We need the lower half of a slide-in battery case for a toy drone, 200,000 a year. Use the craft's datum: x from the centre plane, y aft, z above ground.

The lid meets it at z 15 on a shared outline: 25 wide from y -20.9 to 46, narrowing to 14 at y 54. The lid has four 3.4 mm bosses that reach down to z 13.3, at (±9, -1) and (±6.8, 47), each with a 1.7 mm bore, open from below up to z 16.5. The case slides on a floor at z 10.1. The mouth it passes is 25.5 wide, with its lower corners filled at 45° by 1.9 mm, so that an inverted case can't enter.

Inside lie a pouch cell, 20 x 40 x 9, centred on y 23, and a 0.8 mm board, 22 x 21.6, centred on y -8.8 with its underside at z 12.5 and 1.8 mm holes at (±9, -1). Its connectors face forward and need openings at x 0.4 to 8.8, above z 13.3, and x -9.7 to -1.5, above z 13.1. The lid's thumb latch, underside z 21.7, must stop after 2.6 mm at y 49.5. Users must not open the case.

The case has to be light, closed for good and impossible to insert upside down. ABS suits that: it moulds at a 1.1 mm wall and can be cemented.

The lower edges carry a 2 mm chamfer that clears the filled corners of the mouth. The pocket inside follows the chamfer, so the wall doesn't thicken there.

Four 3 mm posts rise to z 12.5. The front two carry the board, and a cross rib near y -17.5 supports its front end under the connectors. Each post goes on as a 1.6 mm peg to z 15.7 with a tapered tip. The front pegs pass the board's holes, and all four enter the lid's bores, which aligns the halves while the cement sets.

A separate post at y 49.5 ends at z 19.1, where the latch bottoms after 2.6 mm, so a hard thumb can't overbend it. The connector openings are notches in the front wall, open at the seam, and need no slides.

CAD program (CadQuery, mm):

```python
"""Battery tray."""

import cadquery as cq

DRAFT = 0.7
PACK_HALF, PACK_FRONT, PACK_BACK, PACK_TAIL, PACK_WALL = 12.5, -20.9, 45, 54, 1.1
PACK_Z, PACK_SEAM, PACK_TOP = 10.2, 15, 22.8
PACK_PEGS = [(9, -1), (-9, -1), (6.8, 47), (-6.8, 47)]
PACK_KEY = 2
LATCH_END = 51
LATCH_TRAVEL = 2.6
PLUG_X = 4.6
USB_X = -5.6
BOARD_T = 0.8
CHARGE_Z = 12.5


def sketch(points, z):
    """A polygon at height z; the third number rounds each corner."""
    wire = cq.Wire.makePolygon([cq.Vector(x, y, z) for x, y, _ in points], close=True)
    for x, y, radius in points:
        corner = min(wire.Vertices(), key=lambda v: (v.Center() - cq.Vector(x, y, z)).Length)
        wire = wire.fillet2D(radius, [corner])
    return wire


def both(half):
    """A whole outline from its half at +x."""
    return half + [(-x, y, radius) for x, y, radius in half[::-1]]


def inset(points, by):
    """The outline with every side moved inward."""
    moved = []
    for a, b, c in zip(points[-1:] + points[:-1], points, points[1:] + points[:1]):
        m, n = (cq.Vector(p[1] - q[1], q[0] - p[0], 0).normalized() for p, q in ((a, b), (b, c)))
        shift = (m + n) * (by / (1 + m.dot(n)))
        moved.append((b[0] + shift.x, b[1] + shift.y, max(b[2] - by, 0.3)))
    return moved


def stack(levels):
    """A loft through (height, outline) levels."""
    return cq.Workplane(obj=cq.Solid.makeLoft([sketch(points, z) for z, points in levels], True))


def block(x0, x1, y0, y1, z0, z1):
    return cq.Workplane("XY").box(x1 - x0, y1 - y0, z1 - z0, centered=False).translate((x0, y0, z0))


def pack_plan():
    return both([(PACK_HALF, PACK_FRONT, 1.2), (PACK_HALF, PACK_BACK + 1, 2), (7, PACK_TAIL, 2)])


def pack_mouths():
    """The openings for the socket and the micro-USB plug: x0, x1, z0."""
    top = CHARGE_Z + BOARD_T
    return [(PLUG_X - 4.2, PLUG_X + 4.2, top), (USB_X - 4.1, USB_X + 4.1, top - 0.2)]


tray = stack([(z, inset(pack_plan(), by)) for z, by in ((PACK_Z, PACK_KEY), (PACK_Z + PACK_KEY, 0.05), (PACK_SEAM, 0))])
tray = tray.cut(
    stack([
        (z, inset(pack_plan(), PACK_WALL + by))
        for z, by in ((PACK_Z + PACK_WALL, 1.2), (PACK_Z + PACK_WALL + 1.15, 0.05), (PACK_SEAM, 0))
    ])
)

peg = (
    cq.Workplane("XZ")
    .polyline([
        (0, PACK_Z + 0.5),
        (1.5, PACK_Z + 0.5),
        (1.5, CHARGE_Z),
        (0.8, CHARGE_Z),
        (0.8, PACK_SEAM + 0.4),
        (0.55, PACK_SEAM + 0.7),
        (0, PACK_SEAM + 0.7),
    ])
    .close()
    .revolve(360, (0, 0), (0, 1))
)
for x, y in PACK_PEGS:
    tray = tray.union(peg.translate((x, y, 0)))

tray = tray.union(block(-9.5, 9.5, PACK_FRONT + 2.7, PACK_FRONT + 4, PACK_Z + 0.5, CHARGE_Z))

# the latch bottoms here
latch_stop = (
    cq.Workplane("XY", origin=(0, LATCH_END - 1.5, PACK_Z + 0.5))
    .circle(2.4 / 2)
    .extrude(PACK_TOP - PACK_WALL - LATCH_TRAVEL - (PACK_Z + 0.5), taper=DRAFT)
)
tray = tray.union(latch_stop)

for x0, x1, z0 in pack_mouths():
    tray = tray.cut(block(x0, x1, PACK_FRONT - 1, PACK_FRONT + 1.5, z0, PACK_SEAM + 1))

result = tray
```
